- The middle reduction in a toy robot's foot drive. It turns freely on a fixed steel shaft, 2.0 mm across.
- Datum, in mm: the case's parting plane, x = 0; the shaft runs along x.
- Driven by an 8-tooth nylon pinion, module 0.5, x -0.9 to 2.3, on a centre distance of 10.
- Drives a 30-tooth nylon gear, module 0.5, x 2.5 to 5.3, on a centre distance of 9.75. That gear can drift 0.3 toward +x.
- A crown gear's disc passes close to the shaft, with its teeth's tips at x -1.75.
- End stops: a pad at x -0.5 within 4 of the shaft, and a boss, 4 across, at x 5.9. The boss must never touch the 30-tooth gear.
- About 400 rpm running. Stalled, the driven gear takes 0.08 N m.
- Greased and enclosed. 200,000 needed each year.

The centre distances settle the teeth: 32 to match the 8-tooth pinion, and 9 to drive the 30-tooth gear. Both are moulded as one piece, so no joint between them has to carry torque. Acetal slides well on steel and on the two nylon gears.

The large gear is 2.2 mm wide, from x -0.4 to 1.8. Its back stays 1.35 mm from the crown's teeth. The small one is shifted outward by 0.4 module to avoid undercut, which leaves 0.7 mm of wall round the bore.

The small gear is 4 mm long, though its partner is only 2.8 mm wide. The extra length carries it 0.5 mm past that partner, so the end boss at x 5.9 still clears the partner by 0.3 mm after its full drift.

At stall a small tooth carries 0.08 N m / 0.0075 m = 10.7 N over 2.8 mm of face. The bore is 2.12 mm with a lead-in at both ends, and the gear has 0.1 mm of play at each end. It is gated on its flat back, outside the ring that rubs on the pad.

CAD program (CadQuery, mm):

```python
"""Second gear. The shaft runs along z here: z is the brief's x, and z = 0 the case's parting plane."""

import math
import cadquery as cq

MODULE, SHIFT, BACKLASH = 0.5, 0.4, 0.1
PINION_TOOTH, WHEEL_TOOTH = (0.78, 1.35), (1.15, 1.25)  # addendum and dedendum in modules: long enough to mesh when the shafts' play opens them
SECOND_TEETH = 32
SECOND_PINION = 9
SHAFT_HOLE = 2.12
SECOND_X = (-0.4, 1.8)
SECOND_PINION_X = (1.8, 5.8)


def revolved(profile):
    """A round piece from its outline (radius, z)."""
    return cq.Workplane("XZ").polyline(profile).close().revolve(360, (0, 0, 0), (0, 1, 0))


PRESSURE = math.radians(20)


def half_tooth(teeth, shift, r):
    """Half the angle that an involute tooth spans at a radius."""
    involute = lambda a: math.tan(a) - a
    pitch = MODULE * teeth / 2
    thick = MODULE * (math.pi / 2 + 2 * shift * math.tan(PRESSURE)) - BACKLASH / 2
    return thick / (2 * pitch) + involute(PRESSURE) - involute(math.acos(min(pitch * math.cos(PRESSURE) / r, 1)))


def spur(teeth, z0, z1):
    """Involute teeth, the first on +x; pinions are shifted out and their wheels in."""
    shift, (addendum, dedendum) = (SHIFT, PINION_TOOTH) if teeth < 12 else (-SHIFT, WHEEL_TOOTH)
    pitch = MODULE * teeth / 2
    root, tip = pitch + MODULE * (shift - dedendum), pitch + MODULE * (shift + addendum)
    start = pitch * math.cos(PRESSURE)
    middle = (start + tip) / 2

    def point(r, way, k):
        angle = 2 * math.pi * k / teeth + way * half_tooth(teeth, shift, r)
        return r * math.cos(angle), r * math.sin(angle)

    outline = cq.Workplane("XY", origin=(0, 0, z0)).moveTo(*point(root, -1, 0))
    for k in range(teeth):
        if k > 0:
            outline = outline.lineTo(*point(root, -1, k))
        outline = (
            outline.lineTo(*point(start, -1, k))
            .threePointArc(point(middle, -1, k), point(tip, -1, k))
            .lineTo(*point(tip, 1, k))
            .threePointArc(point(middle, 1, k), point(start, 1, k))
            .lineTo(*point(root, 1, k))
        )
    return outline.close().extrude(z1 - z0)


def bore(z0, z1, d):
    """A shaft's hole, with a lead-in at each end."""
    return revolved([(0, z0), (d / 2 + 0.15, z0), (d / 2, z0 + 0.3), (d / 2, z1 - 0.3), (d / 2 + 0.15, z1), (0, z1)])


def make_second_gear():
    gear = spur(SECOND_TEETH, *SECOND_X).union(spur(SECOND_PINION, *SECOND_PINION_X))
    return gear.cut(bore(SECOND_X[0], SECOND_PINION_X[1], SHAFT_HOLE))


result = make_second_gear()
```
